A tension roller on a robot's drive belt needs a fixed pin to turn on. The pin hangs from one side of a 6 mm steel arm, which has a 5.5 mm hole for an M5 × 16 screw. From the arm's face, a 0.5 mm shim comes first, then the roller, 30.3 mm long, with a 10 × 19 × 5 mm ball bearing flush in each end. The bearings' inner rings are about 12.9 mm across at the face. A fixed plate stands 35 mm from the arm and must not be touched. The belt, at up to 150 N, bends by 27 degrees round the roller. Dust and damp are usual. Four pins a year cover two robots.

The belt presses the roller with 2 × 150 × sin 13.5° = 70 N, halfway along a pin held at one end. That is about 1.1 N m at the arm. A 10 mm pin with an M5 thread in it has a section modulus of 91 mm³, so the stress is 12 MPa. The bearings set the diameter, not the load.

I turn the pin from C45 and zinc it. Its shank is 9.97 mm so that the bearings slide on. It is 31 mm long, 0.2 mm more than shim and roller together. The screw therefore clamps the pin's end against the arm and never squeezes the bearings.

A head of 13 mm keeps the roller on. It touches the inner ring and stays clear of the outer one. At 2 mm thick it ends 2 mm short of the fixed plate. The thread is 13 mm deep for 10 mm of screw.

The roller hides the shank, so with a plain round head no tool could hold the pin squarely while the screw is tightened or undone. The head therefore has a screwdriver slot across its outer end, 2 mm wide and 1.5 mm deep, for a 1.6 × 10 mm blade. The 2 mm to the fixed plate leave no room for a screwdriver, so the screw is tightened and undone with the arm off the robot.

The model, in CadQuery:

```python
"""Jockey pin."""

import cadquery as cq

PITCH = {3: 0.5, 4: 0.7, 5: 0.8, 6: 1, 8: 1.25, 10: 1.5, 12: 1.75}  # ISO coarse threads
SLIP = 0.03  # taken off a shaft where a hub slides on
LEAD_IN = 0.5
JOCKEY_PIN = 10
JOCKEY_PIN_L = 31
JOCKEY_PIN_SLOT = 2, 1.5  # width and depth; a screwdriver holds the pin while its screw is turned


def tapped(body, size, depth):
    """A blind thread down from the top face, drilled three pitches deeper."""
    drill = round(size - PITCH[size] + 0.01, 1)
    return (
        body.faces(">Z").workplane(origin=(0, 0, 0)).hole(size, depth)
        .faces(">Z").workplane(origin=(0, 0, 0)).hole(drill, depth + 3 * PITCH[size])
    )


def stepped(steps, bore=0, edge=LEAD_IN):
    """Profile of a shaft or sleeve from steps (diameter, z from, z to), with chamfered ends; it starts and ends in the bore."""
    side = [(dia / 2, z) for dia, *zs in steps for z in zs]
    (r0, z0), (r1, z1) = side[0], side[-1]
    return [(bore / 2, z0), (r0 - edge, z0), (r0, z0 + edge), *side[1:-1], (r1, z1 - edge), (r1 - edge, z1), (bore / 2, z1)]


def make_jockey_pin():
    profile = stepped([(13, -JOCKEY_PIN_L - 2, -JOCKEY_PIN_L), (JOCKEY_PIN - SLIP, -JOCKEY_PIN_L, 0)])
    pin = cq.Workplane("XZ").polyline(profile).close().revolve(360, (0, 0), (0, 1))
    pin = tapped(pin, 5, 13)
    width, depth = JOCKEY_PIN_SLOT
    slot = cq.Workplane("XY", origin=(0, 0, -JOCKEY_PIN_L - 2)).box(14, width, 2 * depth)  # half of it lies outside the head
    return pin.cut(slot)


result = make_jockey_pin()
```
